Inside an actuator's pocket, in room air, a crank hub has to stay in place along its 14.96 mm shaft. This piece fills the front gap, 28.2 mm from hub face to pocket wall, and should leave 0.2 mm free. It can only go on sideways, after the shaft is through both walls and the hub has been slid over its key. The wall has a 17 mm hole round the shaft, and the pocket's R7.5 corner begins 9 mm to one side of the axis. The nearest pocket face is 15.8 mm from the axis. The shaft turns 29° twice a minute, and end thrust is slight because both shaft ends are in vacuum. 400 a year.

Sideways fitting rules out a closed ring, so this is a C-shaped sleeve that snaps on. Acetal suits it: it springs, and it slides dry on the aluminium wall.

It is turned to 22 mm outside, 15.1 mm bore and 27.95 mm long, which leaves 0.25 mm to the flat of the wall. A 14 mm mouth is then milled along its length. The 14.96 mm shaft spreads the mouth by about 1 mm, half a millimetre a lip, and the lips close again past the shaft's widest point.

The 22 mm diameter covers the wall's 17 mm hole with a ring to bear on. A 1.2 mm chamfer on the wall end keeps the outer rim out of the pocket's rounded corner, but not quite the end face. At 9.8 mm radius, that reaches 0.8 mm past the corner's start, where the corner stands 0.04 mm proud of the wall. A 28.0 mm sleeve would thus have 0.16 mm free, not the 0.2 mm asked for. At 27.95 mm, it has 0.21 mm.

The model, in build123d:

```python
"""Front spacer."""

from build123d import *

WELL_Y = 32
WEB_T = 7.6
SPACER_D, SPACER_BORE, SPACER_MOUTH, SPACER_CHAMFER = 22, 15.1, 14, 1.2
END_PLAY = 0.2  # the spacers hold hub and key, and so the shaft, between the pocket's walls
CORNER_ROOM = 0.05  # the pocket's corner stands 0.04 proud of the wall at the end face's edge
FRONT_SPACER_L = WELL_Y - CORNER_ROOM - END_PLAY - WEB_T / 2
LOW = (Align.CENTER, Align.CENTER, Align.MIN)


def make_spacer(length):
    with BuildPart() as spacer:
        Cylinder(SPACER_D / 2, length, align=LOW)
        chamfer(spacer.edges().sort_by(Axis.Z)[-1], SPACER_CHAMFER)  # keeps the outer rim off the pocket's corner
        Hole(SPACER_BORE / 2)
    return spacer.part


with BuildPart() as spacer:
    add(make_spacer(FRONT_SPACER_L))
    with Locations((SPACER_D / 2, 0, 0)):  # it snaps onto the shaft once the crank is over its key
        Box(SPACER_D, SPACER_MOUTH, FRONT_SPACER_L, align=LOW, mode=Mode.SUBTRACT)

result = spacer.part
```
